- This is the last gear of a robot vacuum's wheel drive. It turns the wheel's axle and also keeps the axle from shifting endways.
- Heights count from the back of the gear case, along the axle.
- Axle: steel, with a 4.6 mm knurl from 11 to 16.5 mm. Below it the shank is 4.96 mm.
- Driving pinion: PA6, module 0.8, 12 teeth, 20°, profile shift +0.35, centres 24 mm apart, teeth from 10.3 to 16.9 mm.
- End faces: a bronze bush flange, 11 mm across, ends at 10.8 mm. A boss on the lid, 9 mm across, begins at 16.7 mm.
- Room: a round chamber of 20.8 mm radius.
- Load: 0.6 N m peak, 0.15 N m running, 88 rpm, both ways, greased.
- Needed: 200,000 a year.

The 24 mm centres and the 12-tooth pinion set 48 teeth at module 0.8, with a shift of -0.35. The tips reach 39.4 mm across, which leaves about 1 mm to the chamber.

At 0.6 N m the tooth force is 0.6 / 0.0192 = 31 N. Over a 5.5 mm face that is about 18 MPa of bending, comfortable for acetal. Acetal also runs well against the nylon pinion, as unlike plastics wear each other less. It is injection moulded.

A solid disc 5.5 mm thick would sink and pull the teeth out of round. I core it from one side to a 2 mm web, with three spokes between a 10 mm hub and a rim 1.8 mm thick under the teeth.

The bore is 4.5 mm, so the knurl bites 0.05 mm into it all round. Peak torque shears that joint at about 3.3 MPa. A lead-in starts the axle straight. The gear fills 11 to 16.5 mm and so has 0.2 mm of play to the bush and to the lid.

The part in build123d (millimetres):

```python
"""Axle gear."""

from math import acos, cos, degrees, hypot, pi, radians, sin, tan
from build123d import *

DRAFT = 0.6
WALL = 2.0
LEAD_IN = 0.3  # at the mouths of seats and screw holes
WHEEL_TRAIN = [(0.5, 12, 48), (0.6, 12, 48), (0.8, 12, 48)]
SHIFT, BACKLASH = 0.35, 0.16  # in modules
LEVELS = [(2.7, 5.7), (6.3, 10.3), (11, 16.5)]
ARM_DEPTH = 17.2
KNURL_D = 4.6


def polar(r, angle, x=0.0, y=0.0):
    return x + r * cos(radians(angle)), y + r * sin(radians(angle))


def path(*steps):
    """A face whose edge runs straight to each (x, y), or on an arc by ((through), (to))."""
    here, edges = steps[0], []
    for step in (*steps[1:], steps[0]):
        curved = isinstance(step[0], tuple)
        there = step[1] if curved else step
        if hypot(there[0] - here[0], there[1] - here[1]) > 1e-6:
            edges.append(Edge.make_three_point_arc(here, *step) if curved else Edge.make_line(here, there))
        here = there
    return Face(Wire(edges))


def disc(d, x=0, y=0):
    return Face(Wire.make_circle(d / 2, Plane((x, y, 0))))


def discs(d, points):
    return [disc(d, *p) for p in points]


def arc_band(r0, r1, a0, a1, y=0):
    mid = (a0 + a1) / 2
    return path(polar(r0, a0, 0, y), polar(r1, a0, 0, y), (polar(r1, mid, 0, y), polar(r1, a1, 0, y)), polar(r0, a1, 0, y), (polar(r0, mid, 0, y), polar(r0, a0, 0, y)))


def spur(module, teeth, shift, gap_first=False):
    """Involute teeth of 20 degrees, with a tooth (or a gap) on +x."""
    pitch = module * teeth / 2
    base, tip, root = pitch * cos(radians(20)), pitch + module * (1 + shift), pitch - module * (1.25 - shift)
    involute = lambda r: tan(acos(base / r)) - acos(base / r)
    thick = (pi / 2 + 2 * shift * tan(radians(20)) - BACKLASH / 2) / teeth
    half = lambda r: degrees(thick + involute(pitch) - involute(max(r, base)))
    foot, steps = max(root, base), []
    middle = (foot + tip) / 2
    for k in range(teeth):
        at = 360 * (k + gap_first / 2) / teeth
        flank = lambda r, side: polar(r, at + side * half(r))
        steps += [flank(root, -1), flank(foot, -1), (flank(middle, -1), flank(tip, -1)), flank(tip, 1), (flank(middle, 1), flank(foot, 1)), flank(root, 1)]
    return path(*steps)


def drafted(sketch, start, end, draft=DRAFT, on=Plane.XY):
    """Solids that have the sketch's size at start and narrow toward end."""
    solids = []
    for face in (f for s in (sketch if isinstance(sketch, list) else [sketch]) for f in s.faces()):
        solid = Solid.extrude(Pos(Z=start) * face, (0, 0, end - start))
        if draft:
            sides = [f for f in solid.faces() if abs(f.normal_at().Z) < 0.01]
            solid = solid.draft(sides, Plane((0, 0, start), z_dir=(0, 0, end - start)), draft)
        solids.append(on.location * solid)
    return solids


def pad(sketch, start, end, draft=DRAFT, on=Plane.XY):
    add(drafted(sketch, start, end, draft, on))


def pocket(sketch, start, end, draft=DRAFT, on=Plane.XY):
    add(drafted(sketch, start, end, draft, on), mode=Mode.SUBTRACT)


def holes(d, points, start, end, on=Plane.XY):
    pocket(discs(d, points), start, end, 0, on)


def lead_ins(d, points, mouth, floor, on=Plane.XY):
    pocket(discs(d + 2 * LEAD_IN, points), mouth, mouth + (LEAD_IN + 0.1) * (1 if floor > mouth else -1), 45, on)


def gear_wheel(module, teeth, level, hub):
    """A wheel on one level of a case; the wider ones are cored to a web with three spokes."""
    low, high = LEVELS[level]
    pad(spur(module, teeth, -SHIFT, True), low, high, 0)
    if high - low > 3:
        rim = module * (teeth / 2 - 1.6) - 1.8
        pocket([arc_band(hub / 2, rim, a + 5, a + 115) for a in (0, 120, 240)], low, high - WALL, 2)


module, _, teeth = WHEEL_TRAIN[2]
with BuildPart() as gear:
    gear_wheel(module, teeth, 2, 10)
    holes(KNURL_D - 0.1, [(0, 0)], LEVELS[2][0], ARM_DEPTH)
    lead_ins(KNURL_D - 0.1, [(0, 0)], LEVELS[2][0], ARM_DEPTH)

result = gear.part
```
